Installers set voltage limits and delays on a transfer switch with a screwdriver, from outside a closed case, while the trimmers that they turn sit deep inside on a circuit board that carries mains voltage. Measured from the board's front face, a trimmer's rotor ends at 5 mm with a hexagon socket 2 mm across flats and 4 mm deep; the case has an 8 mm hole from 20.9 mm to its front at 23.9 mm, and behind the hole a fixed stop that spans 100° between radii of 5.3 and 6.7 mm, 19.4 to 20.9 mm forward. The connecting piece, 80,000 a year, must turn through 240°, show its setting against the ticks round the hole, spare the trimmer when somebody twists on at either end, and be on its trimmer before the case is lowered over it.

A plastic stem bridges the distance, so the screwdriver never comes near the board. It is 3.4 mm thick and ends in a hexagon 3 mm long, 0.04 mm oversize, which presses into the trimmer without play.

The head is 7.7 mm in diameter, for the 8 mm hole, and its chamfered rim finds the hole as the case comes down. It ends 0.5 mm behind the case's front, where it is not turned by accident. The slot, 1 x 5.2 mm and 1.2 mm deep, is closed at both ends, so a blade does not slip out sideways. But it looks the same from both ends: by the slot alone, a dial at 60° could not be told on the ticks from one at −120°, and a limit or delay could be set wrongly. So a groove runs from the slot's end on the lug's side to the rim, and points to the setting. It is 0.5 mm wide, too narrow for a 0.8 mm blade, and 0.6 mm deep; at 0.3 mm it would run out in the 0.5 mm chamfer, 0.2 mm short of the head's edge.

Under the case a 10 mm collar, wider than the hole, keeps the dial in. A lug on the collar spans 20° and meets the case's stop, which leaves 360 − 100 − 20 = 240°. The twist at either end thus passes from slot to lug, and not through the stem into the trimmer, but only if the trimmer itself turns further than 240°. Common 10 mm trimmers stop at about 235° and would take the twist first, so one that turns at least 250° must be ordered; a wider lug would spare a common one, but the dial would then no longer turn through 240°. The hexagon also fits in six ways, and a dial 60° out would read wrongly and reach the trimmer's own end first, so it must be pressed on with the trimmer in the middle of its travel and the lug opposite the place of the case's stop.

Acetal turns easily in the case. The mould parts at the collar and needs no slides.

The model, in OpenSCAD:

```openscad
// Dial. Z = 0 is the mounting face of the switch; the board's front face is at LOGIC_TOP, 49.6.

$fn = 96;

FRONT_Z = 73.5;
DRAFT = 0.5;
GAP = 0.1;
EDGE_R = 0.5;
TIGHT = 0.04;  // interference of press fits
CASE_WALL = 1.8;
FASCIA_T = 1.2;
CEILING_Z = FRONT_Z - FASCIA_T - CASE_WALL;
LOGIC_Z = 48;
BOARD_T = 1.6;
LOGIC_TOP = LOGIC_Z + BOARD_T;
DIAL_D = 8;
DIAL_SLOT = [1, 5.2, 1.2];
DIAL_POINTER = [0.5, 0.6];  // width and depth; deeper than the rim's chamfer
TRIMMER_H = 5;
DIAL_COLLAR_D = 10;
DIAL_COLLAR_Z = [CEILING_Z - 1.4, CEILING_Z - 0.2];
DIAL_STEM_D = 3.4;
DIAL_HEX = 2;
DIAL_HEX_L = 3;
DIAL_STOP_R = [5.3, 6.7];
DIAL_LUG = [80, 100];

eps = 0.01;

function polar(radius, angle) = radius * [cos(angle), sin(angle)];

module hexagon(across_flats) {
    circle(r = across_flats / 2 / cos(30), $fn = 6);
}

module sector(inner, outer, start, end, steps = 8) {
    step = (end - start) / steps;
    polygon(concat(
        [for (i = [0 : steps]) polar(outer, start + i * step)],
        [for (i = [steps : -1 : 0]) polar(inner, start + i * step)]
    ));
}

module prism(start, end) {
    translate([0, 0, start]) linear_extrude(end - start) children();
}

top = FRONT_Z - 0.5;
under = DIAL_COLLAR_Z[0];
collar = DIAL_COLLAR_Z[1];
foot = LOGIC_TOP + TRIMMER_H;
wide = DIAL_SLOT[0];
long = DIAL_SLOT[1];
deep = DIAL_SLOT[2];

// knob, collar and drafted stem
module body() {
    knob_r = (DIAL_D - 3 * GAP) / 2;
    stem_r = DIAL_STEM_D / 2;
    rotate_extrude() polygon([
        [0, foot],
        [stem_r - (under - foot) * tan(DRAFT), foot],
        [stem_r, under],
        [DIAL_COLLAR_D / 2, under],
        [DIAL_COLLAR_D / 2, collar],
        [knob_r, collar],
        [knob_r, top - EDGE_R],
        [knob_r - EDGE_R, top],
        [0, top]
    ]);
}

module dial() {
    difference() {
        union() {
            body();
            prism(under, collar)
                sector(DIAL_D / 2, DIAL_STOP_R[1] - GAP, DIAL_LUG[0], DIAL_LUG[1]);  // stop lug
            prism(foot - DIAL_HEX_L, foot + eps) hexagon(DIAL_HEX + TIGHT);
        }
        prism(top - deep, top + eps) square([wide, long], center = true);
        prism(top - DIAL_POINTER[1], top + eps)
            translate([-DIAL_POINTER[0] / 2, 0]) square([DIAL_POINTER[0], DIAL_D / 2]);  // pointer, on the lug's side
    }
}

dial();
```
